Needed: 120 a year of a support for a drone's video transmitter above its cooling fan. The transmitter is 36 x 66 mm, weighs 62 g, and has seven fins below, 8 mm deep, that cover 25.2 x 54 mm. It has no screw holes and must come off for repair. The fan, 25 mm square and 10 mm tall, stands on the floor under the middle and blows upward. Four spacers with M3 threads, 20 mm tall and 6 mm across, stand at (±12, ±39) mm from that middle. A wall lies 27 mm to one side and a leg socket 29 mm to the other.

The support has to hold 62 g and let the fan's air reach the fins, so a flat plate with a hole is enough. I rout it from 1.5 mm phenolic laminate, which needs no tool of its own and doesn't conduct.

The 28 x 56 mm window lets the fins hang through, with 1.4 mm at the sides and 1 mm at the ends. They end 13.5 mm above the floor, 3.5 mm over the fan.

Round the window the transmitter rests on a border 4 to 5 mm wide, about 800 mm² in all. That is enough for double-sided tape, which peels off for repair.

The plate is 42 x 88 mm. The length puts the four 3.4 mm screw holes beyond the transmitter's ends, so their heads stay clear of it; the width keeps 6 mm or more to the wall and to the leg socket.

CAD program (build123d, mm):

```python
"""Avionics tray."""

from build123d import *

CLEAR = {2: 2.4, 2.5: 2.9, 3: 3.4, 4: 4.5}
TRAY = (42, 88, 1.5)
TRAY_HOLES = (12, 39)
TRAY_WINDOW = (28, 56)


def four(x, y):
    return [(x, y), (-x, y), (-x, -y), (x, -y)]


with BuildPart() as tray:
    with BuildSketch():
        RectangleRounded(*TRAY[:2], 5)
        with Locations(*four(*TRAY_HOLES)):
            Circle(CLEAR[3] / 2, mode=Mode.SUBTRACT)
        RectangleRounded(*TRAY_WINDOW, 2, mode=Mode.SUBTRACT)
    extrude(amount=TRAY[2])

result = tray.part
```
